A rotary valve must turn 60 degrees, from 30 degrees one way to 30 the other, and this lever turns it. Its shaft is 7.96 mm across with two flats 6 mm apart, milled as long as the lever is thick; the drive is an acetal block 7 mm square on a crank pin that circles at 9 mm radius about a centre 16 mm from the shaft, so the block slides between 18 and 25 mm from the shaft's axis. On the far side, 12 mm from the axis, two switch buttons must be pressed at the end positions, when their faces stand 10 mm to either side of the middle line; turning takes 1.2 N m and the drive's rated peak is 3 N m, and the yearly need is 4,000.

Everything here lies in one plane, so I cut the lever from stainless sheet by laser, with no bend. The shaft's flats set the thickness. Their edges see about 88 MPa at 1.2 N m and 220 at the 3 N m peak with 3 mm of 304, around its yield; 2 mm would see 330. The slot is 7.2 mm wide, 0.1 mm clear on each side of the block, and 14.4 mm long, enough for its whole slide. That peak puts 3 / 0.018 = 167 N on one side of the slot at the end positions, and 3 / 0.0215 = 140 N at the slot's middle, where it bends that side most. That side is 3.4 mm wide, and its outer end is held only by the other side, so it bends with 140 x 14.4 / 4 = 504 N mm, or about 90 MPa, under half of the yield. Behind the shaft a 6 mm wide tail with a round end reaches out. At 30 degrees its edge stands 10 mm off the middle line and presses the switch.

CAD program (FreeCAD, mm):

```python
"""Valve lever. The slider runs in its slot, and its tail meets the microswitches."""

import math
import FreeCAD as App
import Part
from FreeCAD import Vector

VALVE_SWING = 60
VALVE_CRANK = 9
VALVE_OFFSET = 16
LEVER_T = 3
LEVER_TAIL = 14
SHAFT_FLATS = 6


def upright_edges(shape, x0, x1):
    """The edges along z that stand between x0 and x1."""
    return [
        e for e in shape.Edges
        if abs(e.CenterOfMass.z - LEVER_T / 2) < 1e-6 and x0 < e.CenterOfMass.x < x1
    ]


half_swing = math.radians(VALVE_SWING / 2)
SLIDER_R = VALVE_OFFSET * math.cos(half_swing) + math.sqrt(VALVE_CRANK ** 2 - (VALVE_OFFSET * math.sin(half_swing)) ** 2)

reach = VALVE_OFFSET + VALVE_CRANK

# Plate, with its round-ended tail
plate = Part.makeBox(reach + 7.2 + 7, 14, LEVER_T, Vector(-7, -7, 0))
plate = plate.makeFillet(5, upright_edges(plate, -8, -6))
plate = plate.makeFillet(3, upright_edges(plate, reach + 7, reach + 8))
tail = Part.makeBox(LEVER_TAIL, 6, LEVER_T, Vector(-LEVER_TAIL, -3, 0))
tail_end = Part.makeCylinder(3, LEVER_T, Vector(-LEVER_TAIL, 0, 0))
lever = plate.multiFuse([tail, tail_end]).removeSplitter()

# Shaft hole with two flats
r = 8.1 / 2
v = SHAFT_FLATS / 2 + 0.03
u = math.sqrt(r ** 2 - v ** 2)
shaft_outline = Part.Wire([
    Part.LineSegment(Vector(-u, -v, 0), Vector(u, -v, 0)).toShape(),
    Part.Arc(Vector(u, -v, 0), Vector(r, 0, 0), Vector(u, v, 0)).toShape(),
    Part.LineSegment(Vector(u, v, 0), Vector(-u, v, 0)).toShape(),
    Part.Arc(Vector(-u, v, 0), Vector(-r, 0, 0), Vector(-u, -v, 0)).toShape(),
])
shaft_hole = Part.Face(shaft_outline).extrude(Vector(0, 0, LEVER_T))

# Slot for the slider
slider_slot = Part.makeBox(reach + 3.7 - (SLIDER_R - 3.7), 7.2, LEVER_T, Vector(SLIDER_R - 3.7, -3.6, 0))
slider_slot = slider_slot.makeFillet(0.3, upright_edges(slider_slot, SLIDER_R - 4, SLIDER_R - 3)
                                     + upright_edges(slider_slot, reach + 3, reach + 4))

result = lever.cut(shaft_hole).cut(slider_slot).removeSplitter()
Part.show(result)
```
